At the return end of a belt conveyor, this cheek covers one side of the idler and rounds off the lane. It continues an aluminium side profile 119 mm high; measure from that profile's end, outer face and underside. The profile's sole is 22 mm wide and 12 mm high; above it stands an outer wall 3 mm thick. A slot under the sole leaves 3 mm for M4 screws to pass from below, 11 mm in and 14 and 38 mm back from the end. The idler's axis lies 55 mm beyond the end and 79 mm up, and moves 55 mm in and 25 mm out. Its sliding block starts 3.2 mm from the outer face, spans 54 to 88 mm in height and reaches 17 mm past the axis. The idler's end is 11 mm in, and the belt's lower run 37 mm up. A 4 mm key must reach a tension screw 8 mm in and 91 mm up with the cheek in place. It bears only knocks; 80 are needed yearly.

The shape is rounded, thick in places and needed 80 times a year, so it is sand-cast in A356 with 1.5° of draft. Only rebate, pocket and groove are milled.

- **Cheek:** 9 mm thick, which leaves 2 mm to the idler's end. It reaches 125 mm beyond the profile, with corners of 22 mm above and 72 mm below.
- **Tongue:** it runs 75 mm back into the profile and up to 32 mm high, 5 mm under the belt. A milled rebate lies on the sole and against its end; two M4 threads hold it from below. Above the sole a 1 mm joint stays open, so the raw casting needn't match the profile's end.
- **Pocket:** milled down to a 2.5 mm wall, 101 mm long. The block reaches 55 + 25 + 17 = 97 mm, so 4 mm remain.
- **Groove:** 6 mm wide through the nose, in line with the screw, for the key.

Powder coating leaves rebate and threads bare.

CAD program (OpenSCAD, mm):

```openscad
// Idler cap left.

$fn = 96;

DRAFT = 1.5;
CAST_R = 3;
CAP_L = 85;
IDLER_CAP_L = 125;
TAKE_UP_IN = 55;
TAKE_UP_OUT = 25;
CAP_T = 9;
CAP_TOP_R = 22;
CAP_LOW_R = 72;
CAP_EDGE_R = 4;
CAP_PARTING = 5;
CAP_JOINT = 1;
TONGUE_U = 30;
TONGUE_V = 32;
TONGUE_L = 75;
REBATE_R = 4.5;
CAP_POCKET_FLOOR = 2.5;
CAP_POCKET_R = 5.5;
PROFILE_H = 119;
HEAD_V = 96;
SOLE_W = 22;
SOLE_H = 12;
LEDGE_V = 54;
SOLE_SLOT_U = SOLE_W / 2;
CAP_SCREW_YS = [14, 38];
CAP_THREAD_L = 11;
BLOCK_FRONT = 17;
TAKE_UP_U = 8;
TAKE_UP_V = 91;
KEY_HOLE = 6;
CAP_SPARE = 4;
M4_PITCH = 0.7;
RUN_OUT = 3;

EPS = 0.01;
SKIN = 0.001;  // thickness of the sections that are hulled
ROOT = CAP_LOW_R - CAP_L;
SLOPE = tan(DRAFT);

function arc(centre, r, from, to, steps = 45) =
    [for (i = [0:steps]) let (a = from + (to - from) * i / steps)
        centre + r * [cos(a), sin(a)]];

// Draws in y and z, extrudes along x.
module along_x(x = 0) {
    translate([x, 0, 0]) rotate([90, 0, 90]) children();
}

// A blind thread with its core hole, upwards.
module tapped_hole(d, pitch, depth) {
    translate([0, 0, -EPS]) {
        cylinder(d = d, h = depth + EPS);
        cylinder(d = d - pitch, h = depth + RUN_OUT * pitch + EPS);
    }
}

// The cheek's section at x, with its outline moved in; the nose points to -y.
module cheek_section(x, inset, length) {
    rear = -CAP_JOINT - abs(x - CAP_PARTING) * SLOPE;
    along_x(x) linear_extrude(SKIN) polygon(concat(
        [[rear, PROFILE_H - inset]],
        arc([CAP_TOP_R - length, PROFILE_H - CAP_TOP_R], CAP_TOP_R - inset, 90, 180),
        arc([CAP_LOW_R - length, CAP_LOW_R], CAP_LOW_R - inset, 180, 270),
        [[rear, inset]]
    ));
}

// Drafted both ways from the parting, with a rounded edge at x = 0.
module cheek(length) {
    edge_inset = (CAP_PARTING - CAP_EDGE_R) * SLOPE + CAP_EDGE_R / cos(DRAFT);
    steps = 16;
    hull() {
        for (i = [0:steps]) {
            a = DRAFT + (90 - DRAFT) * i / steps;
            cheek_section(CAP_EDGE_R * (1 - sin(a)), edge_inset - CAP_EDGE_R * cos(a), length);
        }
        cheek_section(CAP_PARTING, 0, length);
        cheek_section(CAP_T - SKIN, (CAP_T - CAP_PARTING) * SLOPE, length);
    }
}

module tongue_block() {
    h = TONGUE_U - CAP_PARTING;
    along_x(CAP_PARTING) hull()
        for (y = [ROOT, TONGUE_L - CAST_R], z = [CAST_R, TONGUE_V - CAST_R])
            translate([y, z, 0]) cylinder(h = h, r1 = CAST_R, r2 = CAST_R - h * SLOPE);
}

// The fillet between the cheek's face and the top of the tongue.
module tongue_fillet() {
    u = CAP_T + CAST_R;
    v = TONGUE_V - (u - CAP_PARTING) * SLOPE + CAST_R / cos(DRAFT);
    difference() {
        rotate([90, 0, 0]) linear_extrude(-ROOT) difference() {
            translate([CAP_T - 1, TONGUE_V - 1])
                square([CAST_R + 1 - CAST_R * sin(DRAFT), v - TONGUE_V + 1]);
            translate([u, v]) circle(CAST_R);
        }
        translate([CAP_PARTING, -CAP_JOINT, 0]) rotate([0, 0, -DRAFT])
            cube([TONGUE_U, TONGUE_U, 2 * TONGUE_V]);
    }
}

// The tongue reaches into the profile, under the belt's lower run; its flank runs out to the cheek.
module tongue() {
    intersection() {
        union() {
            tongue_block();
            tongue_fillet();
        }
        translate([0, 0, -1]) linear_extrude(TONGUE_V + CAST_R + 2)
            offset(r = -CAST_R) offset(delta = CAST_R) polygon([
                [CAP_PARTING - 1, 2 * ROOT],
                [CAP_T - EPS, 2 * ROOT],
                [CAP_T - EPS, ROOT + CAST_R],
                [TONGUE_U + EPS, -CAST_R],
                [TONGUE_U + EPS, TONGUE_L + 1],
                [CAP_PARTING - 1, TONGUE_L + 1]
            ]);
    }
}

// The inner corner between the cheek's rear and the top of the tongue.
module rear_fillet() {
    h = CAP_T - CAP_PARTING;
    along_x(CAP_PARTING) difference() {
        translate([-CAP_JOINT - 1, TONGUE_V - 1, 0]) cube([CAST_R + 1, CAST_R + 1, h]);
        translate([CAST_R - CAP_JOINT, TONGUE_V + CAST_R, -1])
            cylinder(h = h + 2, r1 = CAST_R - SLOPE, r2 = CAST_R + (h + 1) * SLOPE);
    }
}

module cove() {
    translate([0, 0, CAP_EDGE_R]) linear_extrude(TONGUE_V - CAP_EDGE_R - CAP_JOINT)
        polygon(concat(
            [[CAP_JOINT, -CAP_JOINT]],
            arc([CAP_PARTING - CAST_R, CAST_R - CAP_JOINT], CAST_R, -90, 0, 24),
            [[CAP_T, 0], [CAP_PARTING, ROOT / 2]]
        ));
}

module cap_casting(length) {
    cheek(length);
    tongue();
    rear_fillet();
    cove();
}

// The rebate under the tongue lies on the profile's sole and against its end; two screws hold it from the sole's slot.
module end_cap(length) {
    wall = SOLE_W + REBATE_R;
    difference() {
        cap_casting(length);
        translate([0, 0, -1]) linear_extrude(SOLE_H + 1) hull() {
            translate([wall - REBATE_R, REBATE_R]) circle(REBATE_R);
            square([wall - REBATE_R, TONGUE_L + 1]);
            translate([0, REBATE_R]) square([wall, TONGUE_L + 1 - REBATE_R]);
        }
        for (y = CAP_SCREW_YS)
            translate([SOLE_SLOT_U, y, SOLE_H]) tapped_hole(4, M4_PITCH, CAP_THREAD_L);
    }
}

// The take-up block stays clear of the idler cap over the whole stroke.
module cap_pocket() {
    end = -TAKE_UP_IN - TAKE_UP_OUT - BLOCK_FRONT - CAP_SPARE;
    low = LEDGE_V - 1;
    along_x(CAP_POCKET_FLOOR) linear_extrude(CAP_T) hull() {
        for (v = [low + CAP_POCKET_R, HEAD_V - CAP_POCKET_R])
            translate([end + CAP_POCKET_R, v]) circle(CAP_POCKET_R);
        translate([-1, low]) square([1, HEAD_V - low]);
    }
}

module idler_cap_right() {
    difference() {
        end_cap(IDLER_CAP_L);
        cap_pocket();
        // a key reaches the take-up screw through a groove in the nose
        translate([TAKE_UP_U - KEY_HOLE / 2, -IDLER_CAP_L - 1, TAKE_UP_V - KEY_HOLE / 2])
            cube([KEY_HOLE, IDLER_CAP_L + 1, KEY_HOLE]);
    }
}

mirror([1, 0, 0]) idler_cap_right();
```
